A small servo needs the cover that closes its gear room, holds the upper gear supports and hangs the whole drive in a bracket. With z 0 at the servo's base and x 0 at mid-body (mm), it meets a 32.4 × 16.8 case at z 18.3, over a spigot 30.5 × 14.9 and 0.9 high, and takes four 1.6 thread-forming screws from below at x ±14.4, y ±6.6, with tips at z 23.25; the bracket plate lies at z 23.6, with 4.4 holes on 39.8 × 8.8 centres, open outward by 3.2 slots. Inside are gears up to z 27.95, the largest 13.7 across at x 8.25, and the cover holds a 6 × 10 × 2.5 bearing there from z 29.5 (128 N sideways, 6 shaft passing out), a 4 × 2 bush at x −0.6 and a 1.2 pin at x −7.3, both from z 28.05, while the shaft tip at z 37.5 sees 52 N sideways; a 7.3 × 12 label, 0.1 thick, lies sunk in the top at x −4.15; 30,000 a year.

The cover is both gear support and mounting, so seats and ears come from one mould, in PA6-GF30.

The ears are flat, 2 mm thick. The tip load tilts the servo with 52 N × 13.9 mm. Across holes 8.8 mm apart on two ears, that is about 41 N a hole. At the ear's root, 3.75 mm away, half the width sees 154 N mm / 5.6 mm³ = 28 MPa, well within glass-filled nylon.

The bearing would push through a flat roof, so a stepped round boss rises over it. The outer ring stops on a narrow shoulder, and a relief keeps the inner ring free. The bush seat and the pin's socket are blind, so neither part can climb out, and ribs under the roof tie them together. The roof is 1.0 mm, but only 0.7 mm remains over the sockets under the label's recess. That is the thinnest spot.

The screws bite about 4.5 mm into 1.3 mm pilot holes, nearly three diameters.

The model, in CadQuery:

```python
"""Top cover."""

import math
import cadquery as cq

LENGTH, WIDTH, HEIGHT = 32.4, 16.8, 30.9
CORNER = 0.8
EDGE = 0.25
DRAFT = 0.5
UPPER_SEAM = 18.3
SHOULDER = 29.8
PANEL = (30.4, 14.8)
OUTPUT_X = 8.25
BOSS_D, BOSS_TOP, STEP_D, STEP_TOP, SHAFT_HOLE = 12.8, 32.7, 10.4, 33.3, 6.3
EAR_SPAN, EAR_Z, EAR_T, EAR_CORNER = 44.6, 23.6, 2.0, 0.5
MOUNT_PITCH, MOUNT_D, MOUNT_SLOT = (39.8, 8.8), 4.4, 3.2
PARTING_X, PARTING_LEAN, PARTING_STEP = 15.3, 0.3, 0.08  # the mould's parting steps down from each ear to the seam
LABEL = (7.3, 12.0)
LABEL_CORNER = 0.4
LABEL_X = -4.15
LABEL_SINK = 0.15
SCREW_X, SCREW_Y = 14.4, 6.6
WALL = 0.9
RIB = 0.9
LEAD_IN, INNER_R, ROOT_R = 0.25, 0.4, 0.25
POST_R = 1.7
SCREW_HOLE, PILOT, PILOT_DEPTH = 1.75, 1.3, 10.2
ROOF = HEIGHT - 1.0
SOCKET_R = 1.55
ROOF_RIB_H = 1.4
PIN_PITCH, OUTPUT_PITCH = 6.7, 8.85
CENTRE_X = OUTPUT_X - OUTPUT_PITCH
MOTOR_X = CENTRE_X - PIN_PITCH  # the side pin stands on the motor's axis
SIDE_PIN = (1.2, 7.8)
END_PLAY = 0.1
SECOND_Z = 20.7
SECOND_H = 7.25
SOCKET_Z = SECOND_Z + SECOND_H + END_PLAY  # the top cover's thrust faces
OUTPUT_Z = 20.7
JOURNAL_Z = 8.7
BEARING = (6, 10, 2.5)
RING, RELIEF = 0.4, 0.3
PLASTIC_PRESS = 0.02
UPPER_BEARING_Z = OUTPUT_Z + JOURNAL_Z + END_PLAY
BUSH_D, BUSH_L, BUSH_PROUD = 4, 2, 0.1  # the centre pin has a bush at each end; the two share its 220 N at stall and spread it over the nylon


def lean(height):
    """How far a drafted wall moves in over that height."""
    return height * math.tan(math.radians(DRAFT))


TOP_ROOM = (LENGTH / 2 - WALL, WIDTH / 2 - WALL)
SCREWS = [(sx * SCREW_X, sy * SCREW_Y) for sx in (1, -1) for sy in (1, -1)]


def rounded(x, z, length, width, radius):
    """A rounded rectangle at height z, ready to extrude."""
    plan = cq.Sketch().rect(length, width).vertices().fillet(radius)
    return cq.Workplane("XY", origin=(x, 0, z)).placeSketch(plan)


def turned(x, z, points):
    """The (radius, height) profile turned about the upright axis at x, from height z."""
    return cq.Workplane("XZ", origin=(x, 0, z)).polyline(points).close().revolve(360, (0, 0), (0, 1))


def room(z, inset, post, moved_in=0.0):
    """The space between the walls and the four screw posts."""
    post = post + moved_in
    r = INNER_R - moved_in
    # one corner, measured from its screw; it is symmetric about the diagonal
    f = TOP_ROOM[0] - SCREW_X - inset - moved_in - r
    a = math.acos(max(-f, 0) / (post + r))
    g = -(post + r) * math.sin(a)
    flat = f > 0  # a short flat joins the post to the rounding at the wall
    start = (f + r, g)
    middle = (f + r * math.cos(a / 2), g + r * math.sin(a / 2))
    touch = (f + r * math.cos(a), g + r * math.sin(a))
    side = [start, middle, touch, (0, -post) if flat else touch]
    tip = (-post * math.sqrt(0.5), -post * math.sqrt(0.5))
    corner = side + [tip] + [(v, u) for u, v in reversed(side)]

    section = cq.Workplane("XY", origin=(0, 0, z)).moveTo(SCREW_X + start[0], -SCREW_Y - start[1])
    for sx, sy in ((1, 1), (-1, 1), (-1, -1), (1, -1)):
        p = [(sx * (SCREW_X + u), sy * (SCREW_Y + v)) for u, v in corner[:: sx * sy]]
        section = section.lineTo(*p[0]).threePointArc(p[1], p[2])
        if flat:
            section = section.lineTo(*p[3])
        section = section.threePointArc(p[4], p[5])
        if flat:
            section = section.lineTo(*p[6])
        section = section.threePointArc(p[7], p[8])
    return section.close().val()


def drafted_room(low, high, inset=0.0, post=POST_R):
    """The room with its walls leaning in, and its far edges rounded."""
    sections = [room(low, inset, post), room(high, inset, post, lean(high - low))]
    return cq.Workplane(obj=cq.Solid.makeLoft(sections, True)).faces(">Z").edges().fillet(ROOT_R)


def under_ears():
    """What lies under both ears, outside the stepped parting."""
    far = EAR_SPAN
    return (
        cq.Workplane("XZ")
        .polyline([(PARTING_X - PARTING_LEAN, UPPER_SEAM), (far, UPPER_SEAM), (far, EAR_Z), (PARTING_X, EAR_Z)])
        .close()
        .extrude(far, both=True)
        .mirror("YZ", union=True)
    )


at_ears = lean(EAR_Z - UPPER_SEAM)
_, outside, width = BEARING
ledge = SHOULDER - WALL - 0.1

cover = (
    rounded(0, UPPER_SEAM, LENGTH, WIDTH, CORNER)
    .extrude(SHOULDER - UPPER_SEAM, taper=DRAFT)
    .faces(">Z")
    .edges()
    .fillet(EDGE)
)

# the end walls under the ears are drafted toward the seam
cover = cover.cut(under_ears())
cover = cover.union(
    rounded(0, EAR_Z, LENGTH - 2 * at_ears, WIDTH - 2 * (at_ears + PARTING_STEP), CORNER - at_ears)
    .extrude(EAR_Z - UPPER_SEAM, taper=DRAFT)
    .rotate((0, 0, EAR_Z), (1, 0, EAR_Z), 180)
)

# ears
cover = cover.union(rounded(0, EAR_Z, EAR_SPAN, WIDTH - 2 * at_ears, EAR_CORNER).extrude(EAR_T, taper=DRAFT))
ears = cq.Workplane("XY", origin=(0, 0, EAR_Z))
cover = cover.cut(ears.rarray(*MOUNT_PITCH, 2, 2).circle(MOUNT_D / 2).extrude(EAR_T))
cover = cover.cut(
    cq.Workplane("XY", origin=(0, 0, EAR_Z))
    .rarray(EAR_SPAN, MOUNT_PITCH[1], 2, 2)
    .rect(EAR_SPAN - MOUNT_PITCH[0], MOUNT_SLOT)
    .extrude(EAR_T)
)

# raised panel, stepped boss and the label's recess
cover = cover.union(
    rounded(0, SHOULDER, *PANEL, CORNER)
    .extrude(HEIGHT - SHOULDER, taper=2 * DRAFT)
    .faces(">Z")
    .edges()
    .fillet(1.5 * EDGE)
)
for d, foot, top in ((BOSS_D, HEIGHT, BOSS_TOP), (STEP_D, BOSS_TOP, STEP_TOP)):
    cover = cover.union(
        cq.Workplane("XY", origin=(OUTPUT_X, 0, foot))
        .circle(d / 2)
        .extrude(top - foot, taper=2 * DRAFT)
        .faces(">Z")
        .edges()
        .fillet(EDGE)
    )
cover = cover.cut(
    rounded(LABEL_X, HEIGHT - LABEL_SINK, LABEL[0] + 0.2, LABEL[1] + 0.2, LABEL_CORNER + 0.1).extrude(LABEL_SINK)
)

# gear room
cover = cover.cut(drafted_room(UPPER_SEAM, ledge))
cover = cover.cut(drafted_room(ledge, ROOF, WALL + 0.1, POST_R + 0.3))

# seat of the centre pin's bush and socket of the side pin, with their ribs
for top, span in ((ROOF, PANEL[1] - WALL), (ledge, WIDTH - 1.5 * WALL)):
    rib_h = top - ROOF + ROOF_RIB_H
    for x in (CENTRE_X, MOTOR_X):
        cover = cover.union(
            cq.Workplane("XY", origin=(x, 0, top - rib_h)).box(RIB, span, rib_h, centered=(True, True, False))
        )
    cover = cover.union(
        cq.Workplane("XY", origin=(MOTOR_X, 0, top - rib_h)).box(
            OUTPUT_X - MOTOR_X - outside / 2 - WALL, RIB, rib_h, centered=(False, True, False)
        )
    )
for x, radius, mouth, d in (
    (CENTRE_X, BUSH_D / 2 + WALL, SOCKET_Z + BUSH_PROUD, BUSH_D - PLASTIC_PRESS),
    (MOTOR_X, SOCKET_R, SOCKET_Z, SIDE_PIN[0]),
):
    height, depth = ROOF - mouth, SOCKET_Z + BUSH_L - mouth
    cover = cover.union(turned(x, mouth, [(0, 0), (radius - lean(height), 0), (radius, height), (0, height)]))
    cover = cover.cut(turned(x, mouth, [(0, 0), (d / 2 + 0.15, 0), (d / 2, 0.15), (d / 2, depth), (0, depth)]))

# seat of the MR106 bearing, relieved over its inner ring
cover = cover.union(
    cq.Workplane("XY", origin=(OUTPUT_X, 0, UPPER_BEARING_Z))
    .circle(TOP_ROOM[1] - 0.7)
    .extrude(ROOF - UPPER_BEARING_Z)
)
seat_r, relief_r = (outside - PLASTIC_PRESS) / 2, outside / 2 - RING
cover = cover.cut(
    turned(
        OUTPUT_X,
        UPPER_BEARING_Z,
        [
            (0, 0),
            (seat_r + LEAD_IN, 0),
            (seat_r, LEAD_IN),
            (seat_r, width),
            (relief_r, width),
            (relief_r, width + RELIEF),
            (SHAFT_HOLE / 2, width + RELIEF),
            (SHAFT_HOLE / 2, STEP_TOP - UPPER_BEARING_Z),
            (0, STEP_TOP - UPPER_BEARING_Z),
        ],
    )
)

# pilot holes of the case screws
for x, y in SCREWS:
    foot = cq.Vector(x, y, UPPER_SEAM)
    cover = cover.cut(
        cq.Solid.makeCone(
            PILOT / 2 + lean(PILOT_DEPTH) / 3, PILOT / 2 - 2 * lean(PILOT_DEPTH) / 3, PILOT_DEPTH, foot
        )
    )
    cover = cover.cut(cq.Solid.makeCone(SCREW_HOLE / 2, PILOT / 2, 0.4, foot))

result = cover
```
